Where a robot's upper-arm tube is screwed to a joint, twelve screw heads stand in the open and need a soft cover that people can brush against. From the joint's face, which is Ø144 mm outside, a flange Ø139 rises 8 mm; on it stand M5 heads 5 mm high, reaching out to Ø133.5. The tube above is Ø110. The cover has to slide along the tube to uncover the screws and stay put by itself while the arm swings. It meets wiping and splashes of water-based coolant, and 1,000 are wanted each year.

The cover has to grip, slide and give under a hand, so I mould it in EPDM rubber. EPDM stands water but swells in mineral oil, so coolants that contain oil must be tested on it, and neat cutting oil would rule it out.

A lip 2.5 mm high, moulded to Ø107.6, stretches 2.2% over the Ø110 tube. That holds the collar without screws or glue.

The lower band is Ø144, flush with the joint, and slips over the flange with a Ø139.6 bore. From 11 mm up, the outside tapers to Ø116 at 32 mm. The inside tapers too, and at the top of the screw heads it still clears them by 1.3 mm.

The inside only widens toward the open end, so a plain core draws straight out of a two-part mould.

The part in FreeCAD (millimetres):

```python
"""Collar. A rubber cover over the tube flange's screws; its lip grips the tube."""

from math import sin, tan
import FreeCAD as App
import Part
from FreeCAD import Vector

SHELL_D = 145
NECK_D = SHELL_D - 1
TUBE_D = 110
TUBE_FLANGE_D = 139
COLLAR_BAND, COLLAR_HEIGHT, COLLAR_TOP_D = 11, 32, 116
COLLAR_LIP_D, COLLAR_BORE = 107.6, TUBE_FLANGE_D + 0.6  # as moulded


def half_section(*corners):
    """The face of a round piece from corners (diameter, z) or (diameter, z, radius)."""
    points = [Vector(corner[0] / 2, 0, corner[1]) for corner in corners]
    arcs = []
    ends = []  # where each corner begins and ends
    for i, corner in enumerate(corners):
        point = points[i]
        if len(corner) == 2:
            arcs.append(None)
            ends.append((point, point))
            continue
        radius = corner[2]
        before = (points[i - 1] - point).normalize()
        after = (points[(i + 1) % len(points)] - point).normalize()
        half_angle = before.getAngle(after) / 2
        inward = (before + after).normalize()
        start = point + before * (radius / tan(half_angle))
        middle = point + inward * (radius / sin(half_angle) - radius)
        end = point + after * (radius / tan(half_angle))
        arcs.append(Part.Arc(start, middle, end).toShape())
        ends.append((start, end))

    edges = []
    for i, arc in enumerate(arcs):
        if arc:
            edges.append(arc)
        edges.append(Part.LineSegment(ends[i][1], ends[(i + 1) % len(ends)][0]).toShape())
    return Part.Face(Part.Wire(edges))


collar = half_section((COLLAR_BORE, 0), (NECK_D, 0), (NECK_D, COLLAR_BAND, 4), (COLLAR_TOP_D, COLLAR_HEIGHT, 1),
                      (COLLAR_LIP_D, COLLAR_HEIGHT), (COLLAR_LIP_D, COLLAR_HEIGHT - 2.5), (TUBE_D + 3, COLLAR_HEIGHT - 2.5),
                      (COLLAR_BORE, COLLAR_BAND - 0.5)).revolve(Vector(0, 0, 0), Vector(0, 0, 1), 360)

result = collar
Part.show(result)
```
